Four welded towers are joined on site by steel box beams, 280 x 280 x 8 mm. This part ends a beam, or lies under it, and makes the joint to a tower.

Datum: centre of the joint face, u and v in its plane.
- The tower's pad is 280 (u) x 400 (v) and 30 thick, with M20 threads through it at u ±90, v ±172. The tower's wall closes them behind.
- The beam covers v ±140 on the other face.
- Site bolts are M20 x 60 with a head rim of 42.8 mm.
- Shims of 0 to 10 mm go between part and pad. Towers may also stand 2 mm out sideways, either way.
- Worst load: 37.5 kN onto the pad, with 13 kN m about the v axis.
- Dry hall; 8 needed a year.

The joint must forgive 2 mm and still clamp hard. I flame-cut it from 30 mm S355 plate, which welds to the beam, and drill it.

The outline follows the pad, 280 x 400. Holes of 24.5 mm let an M20 bolt shift 2.25 mm each way. Their axes lie 32 mm outside the beam's wall, so the head rims clear it by 10.6 mm, or by 8.6 mm with a tower 2 mm out, less the weld. The weld's leg there must stay within 8 mm.

Tipping about the edge, the far pair of bolts pulls (13 - 37.5 x 0.14) / 0.23 = 34 kN, or 17 kN each. On the 32 mm lever, over a strip 64 mm wide, that bends the plate at 17,000 x 32 / (64 x 30² / 6) = 57 N/mm².

At this thickness the 60 mm bolt keeps 20 mm of thread in the pad with the thickest shims, and just fills the pad with none. There a slightly long bolt would meet the tower's wall before it clamps, so joints with under 2 mm of shims take M20 x 55 bolts, which still have at least 23 mm of thread.

CAD program (FreeCAD, mm):

```python
"""Beam flange."""

import FreeCAD as App
import Part
from FreeCAD import Vector

BOTH = (-1, 1)
OVERSIZE = {16: 20.5, 20: 24.5}


def grid(a, b, z=0):
    """The four corners of an a x b rectangle."""
    return [Vector(i * a / 2, j * b / 2, z) for i in BOTH for j in BOTH]


FLANGE, FLANGE_T, FLANGE_BOLTS = (280, 400), 30, grid(180, 344)


def span(size):
    return size if isinstance(size, tuple) else (-size / 2, size / 2)


def block(x, y, z, r=0):
    """A block with upright corners of radius r; each size is a centred width or (from, to)."""
    (x0, x1), (y0, y1), (z0, z1) = span(x), span(y), span(z)
    box = Part.makeBox(x1 - x0, y1 - y0, z1 - z0, Vector(x0, y0, z0))
    if not r:
        return box
    upright = [e for e in box.Edges if e.BoundBox.ZLength > (z1 - z0) / 2]
    return box.makeFillet(r, upright)


def holes(shape, centres, d):
    """Through holes along z."""
    box = shape.BoundBox
    drills = [
        Part.makeCylinder(d / 2, box.ZLength + 2, Vector(c.x, c.y, box.ZMin - 1))
        for c in centres
    ]
    return shape.cut(drills)


piece = block(*FLANGE, (0, FLANGE_T), 10)
piece = holes(piece, FLANGE_BOLTS, OVERSIZE[20])

result = piece
Part.show(result)
```
